A battery box under a sprayer's deck needs its outward side closed. The operator reaches the controls on this side while standing beside the machine.
- The rest of the box is a folded 2 mm shell: 530 mm long outside, 278 mm high, with lower corners of 4 mm outside radius. The wall must close it all round.
- A key switch and an emergency stop button, both with 22 mm threaded necks and nuts behind, sit 200 mm rearward of the middle, 145 and 75 mm above the floor's underside.
- It takes a hard slap on the stop button, say 200 N.
- Rain and washing down must stay out.
- Yearly need: 200.

Nothing here needs a bend. The wall is a flat laser-cut blank, 530 x 278 mm, in the same 2 mm S235 as the shell, so both edges melt alike in welding. It lies over the shell's cut edges, not between them, and the seam can be run from outside.

Its two lower corners have a 4 mm radius, the outside radius of the shell's folds. The outlines then match and leave no gap to fill.

The two control holes are 22.4 mm, an easy fit on the 22 mm necks. At 70 mm apart, a hand that hits the stop button has room beside the key. The button is only 75 mm above the welded floor edge, which backs the sheet against the slap.

The model, in CadQuery:

```python
"""Box outer wall. x runs rearward from the middle, y up from the floor's underside."""

import cadquery as cq

RAIL = (30, 50, 2.5, 4)
DECK_TOP = 880
DECK_LOW = DECK_TOP - RAIL[1]
BOX_HALF = 265
BOX_FOOT = 545
BOX_T = 2
RIM_T = 3
GASKET_GAP = 2
LID_Z = DECK_LOW - BOX_T
RIM_Z = LID_Z - GASKET_GAP - RIM_T
BOX_H = RIM_Z - BOX_FOOT
SWITCH_Y, KEY_Z, STOP_BUTTON_Z, SWITCH_D = 200, 690, 620, 22

wall = (
    cq.Workplane("XY")
    .box(2 * BOX_HALF, BOX_H, BOX_T, centered=(True, False, False))
    .faces("<Y")
    .edges("|Z")
    .fillet(2 * BOX_T)
    .faces(">Z")
    .workplane(origin=(0, 0, 0))
    .pushPoints([(SWITCH_Y, z - BOX_FOOT) for z in (KEY_Z, STOP_BUTTON_Z)])
    .hole(SWITCH_D + 0.4)
)

result = wall
```
